Each wheel of a skid-steered slope mower runs on its own short axle, driven by a hydraulic motor inboard. Positions are in mm outward from the chassis side plate's outer face.

- The motor's 32 mm shaft ends at 57. A sleeve of 32 bore with a 10 mm wide keyway, from 7 to 109, joins it to the axle.
- Bearings in a fixed housing: 6008 from 114 to 129, and 6208 from 182 to 200, both of 40 bore, with a loose spacer between their inner rings.
- The wheel hub has a 35 bore with a 10 mm wide keyway, from 200 to 266, and must be held endwise.
- Peak torque is 490 N m.
- Across a 45 degree bank a lower wheel carries 2300 N upward and 2300 N inward at the tread, 270 below the axis, with its middle at 245.
- 160 a year.

The side force on the tread governs. Beside the hub it gives 2300 x 270 less 2300 x 46, about 515 N m of bending, on top of 490 N m of torque. Counting only the 30 mm left under the hub's keyseat, the combined stress is about 250 MPa. I therefore turn the axle from 42CrMo4 bought quenched and tempered, which yields at around 650 MPa and needs no heat treatment afterwards.

Fatigue decides the corner at 199, where the axle steps down for the hub, because this bending reverses with every turn. On the full 35 mm it is about 120 MPa, and a sharp corner would raise that some 2.5 times, to about 300 MPa. Turned and at this size, the steel endures about 280 MPa. The corner therefore has a radius of 1 mm, which ends at 200, where the hub begins. The peak is then about 245 MPa, and much the same at the end of the keyseat. That margin is thin, so the end screw must be kept tight: the hub, pressed against the bearing, then takes part of the bending.

A 47 mm collar from 109 to 114 stops the inner bearing. Both bearing seats are one 40 mm diameter, cut in one chucking so that they run true. The ends are 0.06 mm under 32 and 35, to slide into sleeve and hub. The outer end stops at 263, 3 mm inside the hub's end. A screw in its M12 thread, with a 56 mm washer under its head to span the hub's bore, can then clamp hub, bearings and spacer against the collar.

The part in CadQuery (millimetres):

```python
"""Axle."""

import cadquery as cq

PITCH = {3: 0.5, 5: 0.8, 6: 1, 8: 1.25, 10: 1.5, 12: 1.75}
KEYS = {15: (5, 5, 3), 25: (8, 7, 4), 28.6: (6.35, 6.35, 3.6), 32: (10, 8, 5), 35: (10, 8, 5), 50: (14, 9, 5.5)}  # DIN 6885, and the 1/4 inch crankshaft key: width, height, depth in the shaft
BEARINGS = {6008: (40, 68, 15), 6208: (40, 80, 18), 6205: (25, 52, 15), 6305: (25, 62, 17), 6010: (50, 80, 16), 6210: (50, 90, 20)}
HUB_END = 266
MOTOR_SHAFT = 32
AXLE_START = 59
AXLE_COLLAR = 109
INNER_BEARING = 114
OUTER_BEARING = 182
HUB_START = OUTER_BEARING + BEARINGS[6208][2]
HUB_BORE = 35
AXLE_KEYS_AT, AXLE_KEY_L, AXLE_THREAD, SLIP = (84, 231), (45, 56), 28, 0.06
AXLE_FILLET = 1  # in the corner before the hub, where the bending reverses with every turn; it ends where the hub begins


def tapped(z, d, depth):
    """A blind tapped hole down from z: thread to depth, core drill three pitches deeper."""
    core, end = d - PITCH[d], -depth - 3 * PITCH[d]
    return (
        cq.Workplane("XZ", origin=(0, 0, z))
        .polyline([(0, 0), (d / 2, 0), (d / 2, -depth), (core / 2, -depth), (core / 2, end), (0, end - 0.3 * core)])
        .close()
        .revolve(360, (0, 0), (0, 1))
    )


def keyseat(d, z, length):
    """The seat of a key on the +x side of a shaft."""
    width, height, depth = KEYS[d]
    seat = cq.Plane(origin=(d / 2 - depth, 0, z), xDir=(0, 0, 1), normal=(1, 0, 0))
    return cq.Workplane(seat).slot2D(length, width).extrude(height)


def make_axle():
    end = HUB_END - 3
    motor_r, collar_r, bearing_r, hub_r = (MOTOR_SHAFT - SLIP) / 2, 47 / 2, 40 / 2, (HUB_BORE - SLIP) / 2
    shoulder = HUB_START - 1
    axle = (
        cq.Workplane("XZ")
        .moveTo(0, AXLE_START)
        .lineTo(motor_r - 1, AXLE_START)
        .lineTo(motor_r, AXLE_START + 1)
        .lineTo(motor_r, AXLE_COLLAR)
        .lineTo(collar_r - 0.5, AXLE_COLLAR)
        .lineTo(collar_r, AXLE_COLLAR + 0.5)
        .lineTo(collar_r, INNER_BEARING - 0.5)
        .lineTo(collar_r - 0.5, INNER_BEARING)
        .lineTo(bearing_r, INNER_BEARING)
        .lineTo(bearing_r, shoulder - 1)
        .lineTo(bearing_r - 1, shoulder)
        .lineTo(hub_r + AXLE_FILLET, shoulder)
        .tangentArcPoint((hub_r, shoulder + AXLE_FILLET), relative=False)
        .lineTo(hub_r, end - 1)
        .lineTo(hub_r - 1, end)
        .lineTo(0, end)
        .close()
        .revolve(360, (0, 0), (0, 1))
    )
    for d, z, length in zip((MOTOR_SHAFT, HUB_BORE), AXLE_KEYS_AT, AXLE_KEY_L):
        axle = axle.cut(keyseat(d, z, length))
    return axle.cut(tapped(end, 12, AXLE_THREAD))


result = make_axle()
```
